The robot's lift stands on a turntable, but its belt drive hangs 32 mm below the lift's foot plate, over a cable guide whose flange is 3 mm thick. So the plate has to be held up at its left and right edges. One support goes on each side.

Measure from the front screw. Three M8 threads in the turntable lie in line, at 0, 100 and 180 mm to the rear, and screws come down through the foot plate. A plastic cover closes the front, with its inside 42 mm ahead of the first screw. An M3 screw holds it to the support, 16 mm above the turntable and 5 mm outboard of the line. Outboard, 13 mm are free from the line, and inboard 30.

The lift weighs about 750 N with its load, and tips forward with up to 230 N m. 60 supports a year.

Two plain bars do this job. They are sawn from 40 x 20 mm flat bar of 6061, milled from 40 down to 38 mm, which is not a stock size, and drilled in a jig. Both are milled in one clamping, so that they come out equally high and the lift stands upright.

The height is 38 mm: 32 for the drive, 3 for the guide's flange and 3 of air. The width is 20 mm, which leaves 5.5 mm beside each 9 mm screw hole and 3 mm to the outer limit. The bar is 237 mm long. It starts 42 mm ahead of the front screw, so the cover lies on its end face, and stops 15 mm behind the last one.

The load is small for it. 230 N m over the 180 mm between the outer screws pulls with about 640 N on each side, far less than one tightened M8 clamps.

The front end has two M3 threads, 5 mm to each side of the line. Only the outboard one is used, but with both the same bar fits left and right.

The model, in CadQuery:

```python
"""Riser. The screws' line is x = 0, with the front screw at y = -160 and the rear toward +y; the turntable's top is z = 570."""

import cadquery as cq

TABLE_TOP = 570
COLUMN_LOW = 623
FOOT_T, RISER_X, RISER_W, RISER_SCREWS = 15, 80, 20, (-160, -60, 20)
FOOT_FRONT = -205
FOOT_WALL = 3
FOOT_SCREW_X = 85
FOOT_SCREW_Z = 586
PITCH = {2.5: 0.45, 3: 0.5, 4: 0.7, 5: 0.8, 6: 1, 8: 1.25}
CLEAR = {2.5: 2.9, 3: 3.4, 4: 4.5, 5: 5.5, 6: 6.6, 8: 9}


def tap(m, depth):
    """A blind tapped hole along +y, coarse; it is drilled two pitches deeper than its thread."""
    core, floor = (m - PITCH[m]) / 2, depth + 2 * PITCH[m]
    return (
        cq.Workplane("XY")
        .polyline([(0, -0.5), (m / 2, -0.5), (m / 2, depth), (core, depth), (core, floor), (0, floor + 0.6 * core)])
        .close()
        .revolve(360, (0, 0), (0, 1))
    )


FOOT_LOW = COLUMN_LOW - FOOT_T

front = FOOT_FRONT + FOOT_WALL
bar = (
    cq.Workplane("XY", origin=(0, front, TABLE_TOP))
    .box(RISER_W, RISER_SCREWS[-1] + 15 - front, FOOT_LOW - TABLE_TOP, centered=(True, False, False))
    .faces(">Z")
    .workplane(origin=(0, 0, FOOT_LOW))
    .pushPoints([(0, y) for y in RISER_SCREWS])
    .hole(CLEAR[8])
)
for s in (-1, 1):
    bar = bar.cut(tap(3, 8).translate((s * (FOOT_SCREW_X - RISER_X), front, FOOT_SCREW_Z)))

result = bar
```
